We need the visible top layer of a control case, the surface that users see and touch. It is glued onto a smoked pane, 120 x 206 x 3 mm, with 3 mm cut off its corners.

All places count from the pane's middle, in mm. Screws hold the pane down; their heads are 5.7 wide and 1.7 high and must stay reachable: (-50, -94), (0, -94), (50, -94), (-50, -61), (-9, -61), (50, -56), (50, -19), (-50, 94), (-9, 94), (50, 94). Eight toggles with 6 mm necks stand at y = -77.5, 14.5 apart and centred; pane, this layer and nut share 9.5 mm of neck. Two 3 mm lamps shine at (37, 7) and (37, 51).

Under the pane, seven relays with lamps lie in a row along x = -11.5, their middles 18 mm apart from y = -44 to 64, and must be seen. The case's walls are birch plywood. Two a year.

Birch plywood matches the walls and hides everything but the relays. I take 3 mm: with the pane that makes 6 mm, so 3.5 mm of each toggle's neck is left for its nut. The sheet is laser-cut to the pane's outline.

A window 23 mm wide and 138 mm long shows the relays, and reaches 8 mm beyond the middle of the first and 22 mm beyond that of the last. Its corners are cut off by 3 mm like the panel's own.

The screw holes are 9 mm, so the heads bear on the pane and lie below the surface, and the glued panel comes off as one piece. The narrowest web, 3.5 mm, is between the window's end and the screw at (-9, 94). That is enough because the pane backs it. Toggle holes are 6.4 mm and lamp holes 3.3 mm.

CAD program (FreeCAD, mm):

```python
"""Face panel."""

import FreeCAD as App
import Part
from FreeCAD import Vector

PLY = 3
PANEL_WIDTH, PANEL_LENGTH, PANEL_CORNER, PANEL_SCREW_ROOM = 120, 206, 3, 9
PANEL_SCREWS = [(-50, -94), (0, -94), (50, -94), (-50, -61), (-9, -61), (50, -56), (50, -19), (-50, 94), (-9, 94), (50, 94)]
WINDOW_AT, WINDOW_WIDTH, WINDOW_LENGTH, WINDOW_CORNER = (-11.5, 17), 23, 138, 3
TOGGLE_PITCH = 14.5
TOGGLE_Y = -77.5
TOGGLE_HOLE = 6.4
TOGGLE_XS = [(k - 3.5) * TOGGLE_PITCH for k in range(8)]
LAMP_SPOTS, LAMP_HOLE = [(37, 7), (37, 51)], 3.3


def chamfered_plate(at, width, length, corner):
    x, y = width / 2, length / 2
    points = [
        (-x + corner, -y), (x - corner, -y), (x, -y + corner), (x, y - corner),
        (x - corner, y), (-x + corner, y), (-x, y - corner), (-x, -y + corner),
    ]
    points = [Vector(at[0] + px, at[1] + py, 0) for px, py in points]
    outline = Part.makePolygon(points + points[:1])
    return Part.Face(outline).extrude(Vector(0, 0, PLY))


def panel_blank(screw_hole):
    blank = chamfered_plate((0, 0), PANEL_WIDTH, PANEL_LENGTH, PANEL_CORNER)
    holes = []
    for spots, d in ((PANEL_SCREWS, screw_hole), ([(x, TOGGLE_Y) for x in TOGGLE_XS], TOGGLE_HOLE), (LAMP_SPOTS, LAMP_HOLE)):
        for x, y in spots:
            holes.append(Part.makeCylinder(d / 2, PLY + 2, Vector(x, y, -1)))
    return blank.cut(holes)


panel = panel_blank(PANEL_SCREW_ROOM)
window = chamfered_plate(WINDOW_AT, WINDOW_WIDTH, WINDOW_LENGTH, WINDOW_CORNER)

result = panel.cut(window)
Part.show(result)
```
